- Job: join the lower ends of two leg uprights and hold them to a concrete floor, under one end of a hand-lever sheet-metal shear.
- Datum: the floor, and the foot's mid-length.
- Uprights: mild steel tubes, 40 mm across the foot by 20 mm, wall 3 mm. They stand 20 mm above the floor, centred 155.8 mm each side of the middle, and lean 10° inward as they rise. Their upper ends are sealed.
- Floor: one M10 anchor 185 mm each side of the middle, tightened from above.
- Room: the wall bay is 450 mm deep, along the foot.
- Lift: a 550 N pull square to the raised lever tips with 750 N m against 300 N m of weight. Over 0.825 m between the feet that is about 550 N, shared by two anchors.
- Load down, on the other foot: 550 N + 290 N of the pull + 530 N of weight, about 1.4 kN.
- Place: dry, unheated workshop.
- Quantity: 2,000 a year.

Two uprights and two anchors lie in one line, so a straight length of tube can join them all. I use 40 × 20 × 3 mm S235 tube, sawn to 400 mm and drilled in a jig. It welds readily to the uprights.

Laid flat, the tube gives the 20 mm height. It is as wide as the uprights, so their narrow walls stand over its side walls and the load runs straight to the floor. In lift, each anchor takes about 275 N at 29 mm from the upright's centre. That is 8 N m, or roughly 5 MPa in the tube.

The anchor holes are 11 mm, clearance for M10, and pass through both walls. A 20 mm washer stays 9 mm clear of the upright, which leaves room for the weld, and 5 mm inside the tube's end.

Welding would close the uprights completely. A 6 mm hole in the top wall under each one lets hot air escape into the open-ended foot during welding and powder coating.

The part in CadQuery (millimetres):

```python
"""Foot, lying along y. The origin is the middle of the tube, 10 mm above the floor."""

from math import radians, tan
import cadquery as cq

M6, M8, M10, M16 = 6, 8, 10, 16
CLEAR = {M6: 6.6, M8: 8.4, M10: 11, M16: 17}
EDGE_Z = 750
LOWER_T = 12
BEAM_H = 132
BEAM_TOP = EDGE_Z - LOWER_T
BEAM_Z = BEAM_TOP - BEAM_H
BAR_T = 10
TUBE_W, TUBE_H, TUBE_WALL, TUBE_R = 40, 20, 3, 3.5
FOOT_L, ANCHORS = 400, 370  # floor anchors M10, clearance holes to ISO 273
SPLAY, TOP_SPAN = 10, 112
RISE = BEAM_Z - 2 * BAR_T - TUBE_H
FOOT_SPAN = TOP_SPAN + 2 * RISE * tan(radians(SPLAY))
VENT = 6  # under each upright

bore = (
    cq.Workplane("XY")
    .box(TUBE_W - 2 * TUBE_WALL, FOOT_L, TUBE_H - 2 * TUBE_WALL)
    .edges("|Y")
    .fillet(TUBE_R - TUBE_WALL)
)

foot = (
    cq.Workplane("XY")
    .box(TUBE_W, FOOT_L, TUBE_H)
    .edges("|Y")
    .fillet(TUBE_R)
    .cut(bore)
    .faces(">Z")
    .workplane(origin=(0, 0, 0))
    .rarray(1, ANCHORS, 1, 2)
    .hole(CLEAR[M10])
    .faces(">Z")
    .workplane(origin=(0, 0, 0))
    .rarray(1, FOOT_SPAN, 1, 2)
    .hole(VENT, TUBE_H / 2)
)

result = foot
```
